A worm swings the thumb of an electric hand across the palm, and this is the wheel it drives. The worm is hardened steel with a single right-hand thread: module 0.5, 6 mm pitch diameter, 5 mm long. Its axis crosses the wheel's at right angles, 9.25 mm away.

The wheel sits on a 4.98 mm shaft that is slid in through the wheel during assembly, so it cannot be one with the wheel. The shaft has a 1.5 mm cross hole, 3.9 mm from the worm's middle plane. On that side there is 5.8 mm of room, measured from the same plane, before the shaft's head. On the other side a fixed boss begins 2.2 mm from the plane.

The thumb swings 95 degrees, anticlockwise as seen from the shaft's head. At the start of the swing the cross hole lies parallel to the worm's axis. The drive gives 0.49 Nm in work and 0.98 Nm at stall. Wear should fall on this part, not on the worm. Two a year, shut inside the palm.

At a centre distance of 9.25 mm the wheel has 25 pitches of module 0.5. Phosphor bronze runs well on hardened steel and wears first, as asked.

At stall the teeth carry 0.98 / 0.00625 = 157 N, too much for point contact on straight teeth. I therefore sink each gap as a throat of 4 mm radius round the worm, so that contact becomes a line once run in. A hob for two wheels a year makes no sense. The blank is turned, and the gaps are milled one by one with a form cutter of 8 mm diameter, tilted by the worm's lead angle of 4.8 degrees.

The swing uses 95 / 14.4 = 6.6 pitches. Ten gaps cover that and the teeth in mesh at either end, and the rest of the rim stays plain.

The rim is 13.5 mm across and 4 mm wide, which leaves 0.2 mm to the boss. A hub of 8 mm diameter fills the room up to 5.8 mm and takes a 1.5 mm cross pin through hub and shaft. The bore is 5 mm, so the shaft slides in.

CAD program (CadQuery, mm):

```python
"""Thumb wheel."""

import math
import cadquery as cq

LEAD_IN = 0.3
PRESSURE_ANGLE = 20


def polar(r, angle):
    return r * math.cos(math.radians(angle)), r * math.sin(math.radians(angle))


DIGIT_MODULE = 0.5
DIGIT_TEETH = 25
DIGIT_WORM_D = 6
DIGIT_WHEEL_WIDTH = 4
DIGIT_BACKLASH = 0.05
DIGIT_THROAT = 4
DIGIT_RELIEF = 0.05
DIGIT_GAPS = range(-8, 2)
THUMB_SHAFT_D = 5
CROSS_PIN_D = 1.5
THUMB_WHEEL_HUB, THUMB_WHEEL_PIN_Z = (8, DIGIT_WHEEL_WIDTH / 2, 5.8), 3.9


def half_tooth(module, teeth, backlash, r):
    """Half the angle that an involute tooth takes up at radius r."""
    pitch_r, alpha = module * teeth / 2, math.radians(PRESSURE_ANGLE)
    at = math.acos(min(pitch_r * math.cos(alpha) / r, 1))
    return math.degrees((math.pi * module / 2 - backlash) / (2 * pitch_r) + math.tan(alpha) - alpha - math.tan(at) + at)


def lead_angle(module, worm_d):
    return math.degrees(math.atan(module / worm_d))


def throat_angles(teeth, gaps):
    return [360 * (k + 0.5) / teeth for k in gaps]


def throat_flank(module, teeth, backlash, rim_relief):
    """One side of a gap on +x, in the wheel's middle plane: its foot on the root, then three points of the flank's arc, the last beyond the rim."""
    base = max(teeth / 2 * (math.cos(math.radians(PRESSURE_ANGLE)) - 1), -1)
    radii = [(module * (teeth / 2 + k), relief) for k, relief in ((-1.25, 0), (base, 0), (0, 0), (1.2, rim_relief))]
    return [polar(r, 180 / teeth - half_tooth(module, teeth, backlash + 2 * relief, r)) for r, relief in radii]


def cut_throats(wheel):
    """Gaps that rise toward both faces as the worm's thread does, and lean by its lead angle."""
    flank = throat_flank(DIGIT_MODULE, DIGIT_TEETH, DIGIT_BACKLASH, DIGIT_RELIEF)
    up, down = ([(x, s * y) for x, y in flank] for s in (1, -1))
    gap = (
        cq.Workplane("XY")
        .moveTo(*up[0])
        .lineTo(*up[1])
        .threePointArc(up[2], up[3])
        .lineTo(*down[3])
        .threePointArc(down[2], down[1])
        .lineTo(*down[0])
        .close()
        .val()
    )
    sections = [gap.moved(cq.Location((DIGIT_THROAT - x, 0, z))) for x, z in (polar(DIGIT_THROAT, a) for a in range(-36, 37, 12))]
    throat = cq.Solid.makeLoft(sections).rotate((0, 0, 0), (1, 0, 0), -lead_angle(DIGIT_MODULE, DIGIT_WORM_D))
    for a in throat_angles(DIGIT_TEETH, DIGIT_GAPS):
        wheel = wheel.cut(cq.Workplane(obj=throat.rotate((0, 0, 0), (0, 0, 1), a)))
    return wheel


hub_d, hub_z0, hub_z1 = THUMB_WHEEL_HUB

wheel = cq.Workplane("XY").cylinder(DIGIT_WHEEL_WIDTH, DIGIT_MODULE * (DIGIT_TEETH + 2) / 2)
wheel = cut_throats(wheel)
hub = cq.Workplane("XY", origin=(0, 0, hub_z0)).circle(hub_d / 2).extrude(hub_z1 - hub_z0)
pin_hole = cq.Workplane("XZ", origin=(0, 0, THUMB_WHEEL_PIN_Z)).circle(CROSS_PIN_D / 2).extrude(hub_d / 2, both=True)

result = (
    wheel.union(hub)
    .faces(">Z")
    .workplane()
    .hole(THUMB_SHAFT_D)
    .edges("%CIRCLE")
    .edges(cq.selectors.RadiusNthSelector(0))
    .chamfer(LEAD_IN)
    .cut(pin_hole)
)
```
